A 24 kg battery pack slides in and out of a robot from the rear, by hand, every day. Two rails carry and guide it.

- Pack: 160 wide, 315 long, flat underside, which has to ride 10 mm above an 8 mm steel plate. 
- Bottles stand 91 from the centre line on both sides.
- The pack should slide with less than 80 N, find its way in without aiming, and not rattle sideways by more than about 1 mm.
- Painted steel below, some damp, no grease.
- 800 rails a year.

I want a plastic that slides dry on painted steel, so acetal: at a friction of about 0.2 the pack's 235 N needs some 50 N to move.

The section is an L, 32 wide. A flat 24 wide and 10 high carries the pack, and a guide 8 wide stands 10 above it. With the guide's face 80.5 from the centre line, the pack has 0.5 play on each side. The guide's back then stays 2.5 short of the bottles.

It is a constant section, so I saw it from profile, 320 long. Both ends are mitred at 45 degrees, which leads the pack in. As both ends are alike, the same piece turned round serves the other side. Two M5 countersunk screws, 220 apart, sit flush with the sliding face.

The part in CadQuery (millimetres):

```python
"""Battery rail."""

import math
import cadquery as cq

CLEARANCE = {3: 3.4, 4: 4.5, 5: 5.5, 6: 6.6, 8: 9, 12: 12.5}
SUNK_HEAD = 2.24  # ISO 10642, times the thread
RAIL, RAIL_GUIDE, RAIL_MITRE = (32, 320, 10), (8, 10), 45  # the mitre leads the battery in
RAIL_SCREWS, RAIL_THREAD = [(-12, y) for y in (-110, 110)], 5


def rail_section():
    """Corners (x, z): the battery slides on the flat, along the guide."""
    (width, _, height), (guide, rise) = RAIL, RAIL_GUIDE
    return [(guide - width, 0), (guide, 0), (guide, height + rise), (0, height + rise), (0, height), (guide - width, height)]


(width, length, height), guide, slope = RAIL, RAIL_GUIDE[0], math.tan(math.radians(RAIL_MITRE))
half = [(x, length / 2 + (x - guide) * slope) for x in (-width, guide + 1)]
mitred = (
    cq.Workplane("XY", origin=(0, 0, -1))
    .polyline([*half, *((x, -y) for x, y in half[::-1])])
    .close()
    .extrude(31)
)
rail = (
    cq.Workplane("XZ")
    .polyline(rail_section())
    .close()
    .extrude(length / 2, both=True)
    .intersect(mitred)
    .copyWorkplane(cq.Workplane("XY", origin=(0, 0, height)))
    .pushPoints(RAIL_SCREWS)
    .cskHole(CLEARANCE[RAIL_THREAD], SUNK_HEAD * RAIL_THREAD, 90)
)

result = rail
```
